Datum: top of the deck, on the centre line; heights measured down.

- Closes the upper rear of a machine housing. It hangs from the deck and folds back with it for cleaning. 100 a year.
- Deck: its rear skirt reaches 38 mm down; M4 screws pass through it at x ±275, 22 mm down. The hood lies against the skirt's inside face.
- Fixed end panel below: top edge 396 mm down, outer face 2.5 mm inward of the skirt's inside face. Its sides are folded inward at x ±311, 22.5 mm deep. The hood must cover the joint.
- Fold: 55 degrees backward, about an axis 428 mm down and 51 mm inward of the skirt's inside face.
- Side panels: inside faces at x ±313.
- Load: hands only. Warm, dry air inside.

This is a cover that must move past a fixed panel without touching it. I make it from 2 mm DC01 sheet, laser cut, folded and painted.

The sheet runs from 5.5 mm below the deck's top, clear of the deck's bend, to 401 mm down. It laps the end panel by 5 mm, with a 0.5 mm gap. As the deck folds, the foot first moves outward and down, so this lap opens freely.

Both sides are folded inward by 22.5 mm for stiffness, which makes the hood 622 mm wide, 2 mm clear of each side panel. These folds stop 360 mm down, 36 mm above the end panel. If they ran on to just above it, they would swing into its top edge within about 10 degrees.

Self-clinching M4 nuts in 5.4 mm holes take the deck's screws, so it is fitted from outside.

The model, in FreeCAD:

```python
"""End hood. Hangs from the deck, laps over the end panel and folds back with the deck.

Y points up, with the deck's top at Y = 890. Z points out of the housing, with the sheet's outer face at Z = 0.
"""

import math

import FreeCAD as App
import Part
from FreeCAD import Vector

CLINCH = {3: 4.2, 4: 5.4}

T, RADIUS = 2, 2.5
BEND = T + RADIUS
HALF = 315
DECK_Z = 890
DECK_SCREWS = [(-275, DECK_Z - 22), (275, DECK_Z - 22)]
END_HALF = HALF - 2 * T - BEND
HOOD_FOOT = 489
HOOD_FOLD = 530

top = DECK_Z - BEND - 1


def bend_point(radius, angle):
    """Point on the bend, at an angle from the X axis."""
    a = math.radians(angle)
    return Vector(END_HALF + radius * math.cos(a), HOOD_FOLD, -BEND + radius * math.sin(a))


# Half of the folded length, from the middle of the sheet to the end of the flange
outer = Part.Arc(bend_point(BEND, 90), bend_point(BEND, 45), bend_point(BEND, 0)).toShape()
inner = Part.Arc(bend_point(RADIUS, 0), bend_point(RADIUS, 45), bend_point(RADIUS, 90)).toShape()
flange = Part.makePolygon([
    bend_point(BEND, 0),
    Vector(END_HALF + BEND, HOOD_FOLD, -BEND - 18),
    Vector(END_HALF + RADIUS, HOOD_FOLD, -BEND - 18),
    bend_point(RADIUS, 0),
])
middle = Part.makePolygon([
    bend_point(RADIUS, 90),
    Vector(0, HOOD_FOLD, -T),
    Vector(0, HOOD_FOLD, 0),
    bend_point(BEND, 90),
])
profile = Part.Wire([outer] + flange.Edges + [inner] + middle.Edges)
half = Part.Face(profile).extrude(Vector(0, top - HOOD_FOLD, 0))
hood = half.fuse(half.mirror(Vector(0, 0, 0), Vector(1, 0, 0)))

# Flat sheet, down to the foot
sheet = Part.makeBox(2 * END_HALF, top - HOOD_FOOT, T, Vector(-END_HALF, HOOD_FOOT, -T))
hood = hood.fuse(sheet)

for x, y in DECK_SCREWS:
    hood = hood.cut(Part.makeCylinder(CLINCH[4] / 2, T, Vector(x, y, -T)))

result = hood.removeSplitter()
Part.show(result)
```
